Water from a garden hose must not pass between a mower's finned heat sink and the plastic floor that it is screwed to. Measured from the middle of the flange's front edge, x rearward, the flange has corners at (0, ±66), (49, ±96) and (78, ±96), and the floor's opening has corners at (13.5, ±61), (42, ±75) and (71.5, ±83); six bosses under the flange, 7.6 mm across, at (6, ±20), (6, ±58) and (59, ±89) rest on the floor and hold the flange 1.3 mm above it. The joint is opened only for repair, it sees summer heat and frost, and 20,000 mowers are built a year.

The gap is fixed at 1.3 mm, and a thin cast flange held by six screws cannot press hard between them. That calls for something soft. I use closed-cell foam 2 mm thick, which the bosses let squeeze by 35% and no further.

The sheet follows the flange outside and the opening inside, so it seals over all the width there is: 13.5 mm in front and 6.4 mm at the rear. Six 8 mm holes clear the bosses and also locate the gasket. Inside the front holes 3.5 mm of foam remains on the floor, so water from the opening meets a seal before it can reach a screw hole.

A flat shape with plain holes is cut in one stroke on a steel-rule die, which costs little compared with a rubber mould. The rear strip is the narrowest and the farthest from the screws, so the leak test should watch it.

The part in build123d (millimetres):

```python
"""Sink gasket. x counts from the mower's nose, so the middle of the flange's front edge is at (613, 0); z counts up from the floor."""

import math
from build123d import *

FOAM_T = 2
SINK_FLANGE, SINK_BOSS_HOLE = [(613, 66, 6), (662, 96, 8), (691, 96, 6)], 8
SINK_SCREWS = [(619, 58), (619, 20), (672, 89)]


def both(half):
    """A list of (x, y, ...) on the right side, and the same on the left: a closed outline, or places in pairs."""
    return [*half, *((p[0], -p[1], *p[2:]) for p in reversed(half) if p[1])]


def outline(corners, z=0, inset=0):
    """A closed wire at height z through corners (x, y, radius), drawn in by inset: one size, or one for the side after each corner."""
    points = [Vector(c[0], c[1], z) for c in corners]
    insets = inset if isinstance(inset, list) else [inset] * len(points)
    way = math.copysign(1, sum(a.cross(b).Z for a, b in zip(points, points[1:] + points[:1])))
    bends = []
    for k, (p, corner) in enumerate(zip(points, corners)):
        u, v = (p - points[k - 1]).normalized(), (points[(k + 1) % len(points)] - p).normalized()
        p, turn = p + (v * insets[k - 1] - u * insets[k]) * (way / u.cross(v).Z), math.atan2(u.cross(v).Z, u.dot(v))
        r = max(corner[2] - min(insets[k - 1], insets[k]) * math.copysign(1, turn * way), 0.3) if len(corner) > 2 and corner[2] else 0
        leg = r * math.tan(abs(turn) / 2)
        bends.append((p - u * leg, p + (v - u).normalized() * (r / math.cos(turn / 2) - r), p + v * leg) if r else (p,))
    edges = []
    for bend, following in zip(bends, bends[1:] + bends[:1]):
        edges += [Edge.make_three_point_arc(*bend)] if len(bend) > 1 else []
        edges.append(Edge.make_line(bend[-1], following[0]))
    return Wire(edges)


def sink_gasket_shape():
    return [both(SINK_FLANGE), both([(627, 61.8, 5), (654.8, 75.6, 20), (684.6, 82.8, 6)])]


def gasket(outer, inner, holes=()):
    with BuildPart() as sheet:
        with BuildSketch():
            add(Face(outline(outer)))
            add(Face(outline(inner)), mode=Mode.SUBTRACT)
            if holes:
                with Locations(*holes):
                    Circle(SINK_BOSS_HOLE / 2, mode=Mode.SUBTRACT)
        extrude(amount=FOAM_T, dir=(0, 0, 1))
    return sheet.part


result = gasket(*sink_gasket_shape(), both(SINK_SCREWS))
```
